This piece joins a multicopter's motor and its controller to the end of a tubular spar. Origin: where the motor's shaft line crosses the spar's axis; x outward, z up the shaft, mm.

- Spar: 22 outside, ends at x = −32. A 3.1 hole in its top wall at x = −40 marks the motor's correct angle. 3.4 holes in both its side walls at x = −52.5 let the tips of the pod's screws through.
- Motor: flange 32 across, seated at z = 7, with a 13.95 pilot reaching 2 lower. Four M3 threads on a 25 circle, at 45 degrees to x, are reached from below.
- Controller: 39 x 22, centred at x = 2.5, lies flat against z = 2 and gives off heat. M3 at x = ±13.5. Its capacitor stands up beside the motor's seat, from x = 16.8 outward.
- Leads come out of the spar to the controller, with a 10.2 x 5.2 plug already fitted. Once the plug is through, a slit rubber bush for a 12 hole goes round them and keeps them off the metal's edge.
- The arm's cover, bore 28.8, slides over the inboard end and stops at x = −60.3.
- The pod's neck, bore 28.5, fits on from x = −59. Its M3 screws enter from both sides at x = −52.5.
- Load: 24 N thrust and 0.55 N m.
- Thirty a year.

Half of this part is round and half is flat, so it comes from one 6061 bar: the sleeve is turned and bored, and the platform is milled from the rest. Aluminium also draws heat out of the controller.

The sleeve is 28.5 mm outside to suit pod and cover, and bored 22.2 mm for 34 mm of bonded length. A 3 mm dowel hole at x = −40 lines up with the spar's mark and fixes the angle while the bond cures. Threads at x = −52.5 take the pod's screws.

A 4 mm wall closes the sleeve. Its 12 mm hole passes the plug, whose diagonal is 11.4 mm, and then takes the leads' bush.

The platform is 5 mm thick, from z = 2 to 7, with motor above and controller below. It ends at x = 16.5, just short of the capacitor. Thrust bends it at the wall by 24 × 28 = 670 N mm, about 6 MPa. The motor's screws are countersunk from below, so the controller can lie flat over their heads.

The part in OpenSCAD (millimetres):

```openscad
// Motor mount. A sleeve for the spar's end, pinned to it before the bond sets, and a platform for motor and controller

$fn = 96;
eps = 0.01;

SIDES = [-1, 1];
M3_CLEAR = 3.4;
M3_SINK = 6.8;
DOWEL_SEAT_D = 2.98;
LEAD_IN = 0.5;
SPAR_SEAT_D = 22.2;
POD_SCREW_X = -52.5;
MOUNT_D = 28.5;
MOUNT_START = -66;
MOUNT_SEAT = -32;
MOUNT_WALL = -28;
MOUNT_END = 16.5;
PLATFORM_UNDER = 2;
PLATFORM_TOP = 7;
MOUNT_WAY_D = 12;
MOUNT_WAY_Z = -4.8;
MOUNT_PIN_X = -40;
MOTOR_SCREWS = [for (a = [45, 135, 225, 315]) 12.5 * [cos(a), sin(a)]];
ESC_SCREW_X = 13.5;
PILOT_D = 14;
ALONG_X = [0, 90, 0];
ALONG_Y = [-90, 0, 0];

seat = SPAR_SEAT_D / 2;
outer = MOUNT_D / 2;

module blank() {
    rotate_extrude()
        polygon([
            [seat + LEAD_IN, MOUNT_START],
            [outer - LEAD_IN, MOUNT_START],
            [outer, MOUNT_START + LEAD_IN],
            [outer, MOUNT_END],
            [0, MOUNT_END],
            [0, MOUNT_SEAT],
            [seat, MOUNT_SEAT],
            [seat, MOUNT_START + LEAD_IN]
        ]);
}

// Countersunk from below, its head's rim at z = 0
module motor_screw() {
    sink = (M3_SINK - M3_CLEAR) / 2;
    translate([0, 0, -1]) cylinder(d = M3_CLEAR, h = 7);
    translate([0, 0, -1]) cylinder(d = M3_SINK, h = 1 + eps / 10);
    cylinder(d1 = M3_SINK, d2 = M3_CLEAR, h = sink);
}

difference() {
    rotate(ALONG_X) blank();

    // Above and below the platform
    translate([MOUNT_WALL, -20, PLATFORM_TOP]) cube([60, 40, 20]);
    translate([MOUNT_WALL, -20, PLATFORM_UNDER - 20]) cube([60, 40, 20]);

    // Way through the wall
    translate([MOUNT_WALL - 6, 0, MOUNT_WAY_Z])
        rotate(ALONG_X) cylinder(d = MOUNT_WAY_D, h = 6 + eps);

    // Pod screw, through both sides of the sleeve
    translate([POD_SCREW_X, 0, 0])
        rotate(ALONG_Y) cylinder(r = 1.5, h = 2 * MOUNT_D, center = true);

    // Pin
    translate([MOUNT_PIN_X, 0, seat - 1])
        cylinder(d = DOWEL_SEAT_D, h = outer - seat + 2);

    // Motor and controller
    translate([0, 0, PLATFORM_UNDER]) {
        translate([0, 0, -1]) cylinder(d = PILOT_D, h = 7);
        for (p = MOTOR_SCREWS)
            translate(p) motor_screw();
        for (s = SIDES)
            translate([s * ESC_SCREW_X, 0, -1]) cylinder(r = 1.5, h = 7);
    }
}
```
